Needed: the tongue that makes a fishing reel's bite alarm click. It swings on a pin that slides toward the toothed wheel to switch the alarm on.

- Pin: 3 mm in diameter, 14.7 mm from the wheel's axis when on and 18.7 mm when off. There is 1.6 mm of length on it.
- Wheel: 16 symmetrical teeth, tip radius 10 mm, root radius 8 mm, 2.5 mm thick. It turns either way.
- A hairpin spring of 0.7 mm wire straddles the pawl and centres it. Its arms touch 1 mm behind the pin when off and 5 mm behind when on, and stand 6.6 mm apart.
- The spring's post and its spacer leave 10.8 mm free behind the pin.
- Each tooth flicks the pawl aside, many thousands of times in a season.
- Damp and salt.
- 40,000 a year.

Wear at the tip decides the material: 420 stainless, stamped from 1.5 mm sheet, hardened to 48 HRC and tumbled.

The tip reaches 6 mm ahead of the pin. Switched on, it stands 8.7 mm from the wheel's axis, 1.3 mm into the teeth but clear of their roots; switched off, it clears them by 2.7 mm. It is a narrow tongue, 0.9 mm wide at the end with rounded corners, so that it drops between two teeth.

Behind it the body is 6.6 mm wide with parallel flanks, as far as 8.5 mm behind the pin. The spring's arms can thus slide along it over the whole 4 mm of travel, and they press it straight again after each tooth. The shape is the same on both sides, so it clicks alike in both directions and can't be fitted wrong way up. The hole is 3.12 mm, for free swing on the pin.

The part in FreeCAD (millimetres):

```python
"""Click pawl."""

import FreeCAD as App
import Part
from FreeCAD import Vector

BUTTON_TAIL = 3
CLICK_PAWL_T = 1.5
CLICK_PAWL_W = 6.6

half = CLICK_PAWL_W / 2
side = [(6, 0.45), (3.2, 1.3), (1.5, half), (-8.5, half)]

outline = side + [(x, -y) for x, y in reversed(side)]
wire = Part.makePolygon([Vector(x, y, 0) for x, y in outline + outline[:1]])
pawl = Part.Face(wire).extrude(Vector(0, 0, CLICK_PAWL_T))

# Upright edges between two x positions, and their fillet radius
for x_min, x_max, radius in [(1, 4, 1), (5.9, 6.1, 0.4), (-8.6, -8.4, 0.8)]:
    edges = [
        e
        for e in pawl.Edges
        if e.BoundBox.ZLength > CLICK_PAWL_T / 2 and x_min < e.CenterOfMass.x < x_max
    ]
    pawl = pawl.makeFillet(radius, edges)

hole = Part.makeCylinder(BUTTON_TAIL / 2 + 0.06, CLICK_PAWL_T + 2, Vector(0, 0, -1))
result = pawl.cut(hole)
Part.show(result)
```
